Tools in a router's turning magazine hang with their clean taper shanks upward, under a fixed twelve-sided cover plate. Chips must be kept off the shanks from the side as well, by one skirt piece on each of seven of the plate's edges. The edges lie 345 mm from the axis, 30 degrees apart; take the plate's underside as zero. Tool centres run on a 640 mm circle. The shanks stand from 107 to 132 mm down, above 63 mm flanges, and the carrying disc, 690 mm across, has its top at 152 mm. Neighbouring pieces should close up against one another. Nothing loads the skirt but flying chips and a knock from a hand. The yearly need is 280.

A straight skirt under the plate's edge would strike the tools, whose flanges reach 320 + 31.5 = 351.5 mm from the axis. So the piece hangs straight for 88 mm, above the shanks, and then flares outward to 430 mm at 162 mm down. It passes outside the flanges and ends 10 mm below the disc's top, which covers the whole height of the shanks.

It is 3.04 mm DC01, laser-cut and bent once, and welded under the plate with its outer face flush with the edge. That thickness stands a knock and welds readily to the plate.

The upper part is 182.9 mm wide, 0.2 mm short at each side so that neighbours don't bind. The flare widens to 228 mm at its lower edge, as the twelve-sided cone does; its sides begin to spread 1.5 mm beyond the fold, just past the bend's round. The cone widens from the fold itself, so a later start leaves a slit: at 12 mm beyond the fold, neighbours would stand 5.6 mm apart at that point and still 3 to 5 mm apart beside the shanks, and chips could get through. With the early start the gap is 1.5 mm at the top of the flare and narrows to 1 mm at its lower edge. All seven pieces are alike.

The part in build123d (millimetres):

```python
"""Canopy facet. Hangs from the canopy's edge, on x = 0, and flares out over the tools."""

import math
from build123d import *

SHEET = 1.9
SHEET_3 = 3.04
BEND_R = 3  # inside radius on the brake
FRONT = (0, -1, 0)
DISC_PLACES = 12
CANOPY_R = 345
FLARE = ((0, -88), (85, -162))
FLARE_START = 1.5  # from the fold to where the sides begin to spread; the bend's round ends at 1.4


def folded_section(points, thickness=SHEET, radius=BEND_R):
    """The section of a folded sheet. The points follow one face; the metal lies to their left."""
    near = [Vector(*p) for p in points]
    runs = [(b - a).normalized() for a, b in zip(near, near[1:])]
    left = [Vector(-r.Y, r.X) for r in runs]
    mitres = [left[0], *((a + b) / (1 + a.dot(b)) for a, b in zip(left, left[1:])), left[-1]]
    far = [p + m * thickness for p, m in zip(near, mitres)]
    with BuildSketch() as section:
        Polygon(*[(p.X, p.Y) for p in near + far[::-1]], align=None)
        for i in range(1, len(near) - 1):
            inner, outer = (far[i], near[i]) if runs[i - 1].cross(runs[i]).Z > 0 else (near[i], far[i])
            fillet(section.vertices().sort_by_distance(inner)[0], radius)
            fillet(section.vertices().sort_by_distance(outer)[0], radius + thickness)
    return section.sketch


spread = math.tan(math.pi / DISC_PLACES)
(_, knee), (out, drop) = FLARE
half, slope = (CANOPY_R - SHEET_3) * spread - 0.2, Vector(out, 0, drop - knee)
with BuildPart() as facet:
    extrude(Plane.XZ * folded_section([FLARE[1], FLARE[0], (0, 0)], SHEET_3), amount=half, both=True)
    with BuildSketch(Plane((0, 0, knee), x_dir=slope, z_dir=slope.cross(Vector(FRONT)))):
        Polygon((FLARE_START, -half), (slope.length, -half - out * spread), (slope.length, half + out * spread), (FLARE_START, half), align=None)
    extrude(amount=SHEET_3)

result = facet.part
```
